Two of these carry a sliding table on an anodised aluminium barrel, one each side. Distances are from the centreline, heights from the base.
- Table: underside at 40, with a seat 6 mm wide and 2 mm deep centred at 15. End caps 100 mm apart close it.
- Barrel: flat top at 39 out to 17.5, then a 45° bevel to 19, the corner between them rounded 0.4. Under pressure each edge moves out by up to 0.1 mm. This part must also guide the table sideways on that bevel.
- A scraper begins at 19.3.
- Load on each: 142 N at 200 mm/s or 28 N at 1,000 mm/s, plus 5 N m of pitch at rest. Greased for long service.
- Machined heights vary; the table may lift 0.1 mm at most.
- 4,000 a year.

Greased acetal slides well on anodised aluminium, and one moulding gives sole, key and side guide together.

The sole meets the barrel over 5.2 mm of width and 99.4 mm of length, about 460 mm² after the grease pockets. So 142 N makes 0.31 MPa, and 0.06 MPa m/s at 200 mm/s; the light load at full speed gives the same. I allow 0.1. Pitch moves that load 5,000/142 = 35 mm towards one end, where the pressure peaks near 1.4 MPa, at rest.

Eight pockets, 3 mm wide and 0.6 deep, store grease in the sole. A lip reaches 0.8 mm down beside the bevel with 0.15 mm of side play, more than the 0.1 mm the edge moves.

The key has 0.15 mm a side in its seat, and its back ends are chamfered so that the strip slides in from the table's end. The strip is moulded in heights 0.05 mm apart and picked to suit each table.

The model, in build123d:

```python
"""Bearing strip. Its back bears in the table's seat, its greased sole on the land; the lip runs beside the land's bevel."""

from build123d import *

PLAY = 0.05  # between machined faces
END_PLAY = 0.6  # of strips that lie between two faces
LEAD_IN = 0.4
BARREL_TOP_Z = 39
LAND_Y, LAND_BEVEL = 17.5, 1.5  # the table slides on the top land; the bevels limit its side play
TABLE_LENGTH = 100
TABLE_BOTTOM_Z = 40
KEY_Y, KEY_WIDTH, KEY_DEPTH = 15, 6, 2  # the bearing strips' milled seats
BEARING_LIP, BEARING_PLAY = 0.8, 0.15  # the lands spread by 0.2 at full pressure
GREASE_POCKETS, GREASE_POCKET_PITCH, GREASE_POCKET_D, GREASE_POCKET_DEPTH = 8, 12, 3, 0.6  # in the strips' soles
ON_BASE = (Align.CENTER, Align.CENTER, Align.MIN)
SIDES = (-1, 1)


def outline(points, mode=Mode.ADD):
    """In a sketch: a polygon through the points, whichever way round they run."""
    area = sum(a[0] * b[1] - b[0] * a[1] for a, b in zip(points, points[1:] + points[:1]))
    Polygon(*(points if area > 0 else points[::-1]), align=None, mode=mode)


# Strips come in heights 0.05 apart, picked so that the table lifts 0.1 at most; the middle one is drawn
inner, outer = (KEY_Y + s * (KEY_WIDTH / 2 - BEARING_PLAY) for s in SIDES)
sole, flange, back = BARREL_TOP_Z, TABLE_BOTTOM_Z - BEARING_PLAY, TABLE_BOTTOM_Z + KEY_DEPTH
corner, edge = LAND_Y + BEARING_PLAY, LAND_Y + LAND_BEVEL
with BuildPart() as bearing:
    with BuildSketch(Plane.YZ):
        outline([(inner, sole), (corner, sole), (corner + BEARING_LIP, sole - BEARING_LIP), (edge, sole - BEARING_LIP),
                 (edge, flange), (outer, flange), (outer - PLAY, back), (inner + PLAY, back), (inner, flange)])
    extrude(amount=(TABLE_LENGTH - END_PLAY) / 2, both=True)
    chamfer(bearing.edges().filter_by(Axis.Y).group_by(Axis.Z)[-1], 2 * LEAD_IN)
    with Locations((0, KEY_Y, sole)), GridLocations(GREASE_POCKET_PITCH, 0, GREASE_POCKETS, 1):
        Cone(GREASE_POCKET_D / 2, GREASE_POCKET_D / 2 - GREASE_POCKET_DEPTH, GREASE_POCKET_DEPTH, align=ON_BASE, mode=Mode.SUBTRACT)

result = bearing.part
```
